- Carries a free-rolling caster wheel between the two legs of a plastic fork.
- Datum: middle of the fork, along the axle, in mm.
- Fork legs: outer faces at ±30.8, bores 6.15. At −30.8 an outer collar has a hexagonal seat, 10.2 across flats and 2.5 deep.
- Wheel: two 608 bearings centred at ±20.5, with sleeves bored 6.15.
- Retainer at the positive end: E-clip DIN 6799, size 5, 0.7 thick.
- Load: 51 N of weight with 90 N of push, 103 N together.
- It must not turn in the plastic, and must slide in and out by hand for cleaning.
- Always wet or muddy; 120,000 a year.

Strength is no issue at 6 mm diameter. Half of 103 N acts 8.4 mm from the middle of each leg, and 52 × 8.4 / 21 gives 21 MPa. The diameter follows from the bores, with 0.15 mm of clearance for sliding in by hand.

A turning axle would wear the plastic legs, so the head is a hexagon 10 mm across flats that sits in the fork's collar. It is 3 mm high and stands 0.5 mm proud.

At the other end a groove 5 mm across and 0.75 mm wide starts 0.1 mm outside the leg, which keeps end play small. The tip is chamfered to find the sleeves.

The piece is headed from drawn 304 wire, the hexagon is trimmed and the groove rolled. At 120,000 a year that beats turning, wastes little metal and needs no plating against rust.

CAD program (OpenSCAD, mm):

```openscad
// Caster axle.

$fn = 96;

CASTER_W = 48;
FORK_GAP = CASTER_W + 6;
AXLE_D = 6;
AXLE_HEAD = [10, 3];  // across flats, height

FORK_X = FORK_GAP / 2 + 3.8;
AXLE_GROOVE = [5, FORK_X + 0.1, FORK_X + 0.85];  // diameter, from z, to z

module hexagon(flats) {
    circle(r = flats / sqrt(3), $fn = 6);
}

// it slides in by hand
module grooved_pin(groove) {
    r = AXLE_D / 2;
    rotate_extrude()
        polygon([
            [0, -FORK_X - AXLE_HEAD[1] / 2],  // rooted inside the head
            [r, -FORK_X - AXLE_HEAD[1] / 2],
            [r, groove[1]],
            [groove[0] / 2, groove[1]],
            [groove[0] / 2, groove[2]],
            [r, groove[2]],
            [r, FORK_X + 2.3],
            [r - 0.8, FORK_X + 3.2],
            [0, FORK_X + 3.2]
        ]);
}

module caster_axle() {
    union() {
        translate([0, 0, -FORK_X - AXLE_HEAD[1]])
            linear_extrude(AXLE_HEAD[1])
                hexagon(AXLE_HEAD[0]);
        grooved_pin(AXLE_GROOVE);
    }
}

caster_axle();
```
